An objective turret in a microscope turns on two ball bearings, 8 x 16 x 5 mm, and needs a fixed axle. The axle stands on a 6.35 mm aluminium plate. The turret's underside, flush with the lower bearing, must run 2.5 mm above that plate. The two inner rings, 10.6 mm outside, and the 7 mm spacer between them form a stack 17 mm high that has to be clamped from above. The axis leans 20 degrees from upright, and with its objectives the turret weighs about 0.45 kg. A detent also pushes it upward with 3 N, 43 mm from the axis; together they bend the axle with up to 190 N mm at the plate. It turns by motor, indoors, dry. Volume: 400 a year.

One turned piece keeps seat, shoulder and stud on one axis, so I make it from 303 stainless bar, which cuts cleanly and doesn't rust.

A collar 10 mm across and 2.5 mm thick sets the running gap. It bears on the inner ring only, since that ring is 10.6 mm across. The 8 mm seat is 16.8 mm long, 0.2 mm short of the stack, so that a washer and an M4 screw in the end clamp the rings and not the axle.

Below the collar an M6 stud 6 mm long stays within the plate. A relief 4.7 mm in diameter under the collar lets it seat flat. That is the weakest section, and 190 N mm gives about 19 MPa there. Chamfers lead in the bearings and the thread.

The model, in build123d:

```python
"""Turret axle."""

from build123d import *

TURRET_GAP = 2.5
AXLE_SEAT = [(3.7, 16.8), (4, 16.5), (4, 0), (5, 0)]
AXLE_STUD = [(2.4, -8.5), (3, -7.9), (3, -TURRET_GAP), (5, -TURRET_GAP)]
AXLE_NECK = (4.7, -TURRET_GAP - 0.9, -TURRET_GAP)
LOW = (Align.CENTER, Align.CENTER, Align.MIN)
HIGH = (Align.CENTER, Align.CENTER, Align.MAX)
CUT = Mode.SUBTRACT


def discs(*steps, mode=Mode.ADD):
    """Cylinders along z in the part that is being built: (diameter, from, to)."""
    for d, z0, z1 in steps:
        with Locations((0, 0, z0)):
            Cylinder(d / 2, z1 - z0, align=LOW, mode=mode)


def round_part(*steps, bores=()):
    with BuildPart() as part:
        discs(*steps)
        discs(*bores, mode=CUT)
    return part.part


def necks(*grooves):
    """Turned grooves in the part that is being built: (diameter, from, to)."""
    add([round_part((2 * d, z0, z1), bores=[(d, z0, z1)]) for d, z0, z1 in grooves], mode=CUT)


with BuildPart() as part:
    with BuildSketch(Plane.XZ):
        Polygon((0, AXLE_STUD[0][1]), *AXLE_STUD, *AXLE_SEAT[::-1], (0, AXLE_SEAT[0][1]), align=None)
    revolve(axis=Axis.Z)
    necks(AXLE_NECK)
    with Locations((0, 0, AXLE_SEAT[0][1])):
        Cylinder(1.65, 10, align=HIGH, mode=CUT)
        Cylinder(2, 7, align=HIGH, mode=CUT)

result = part.part
```
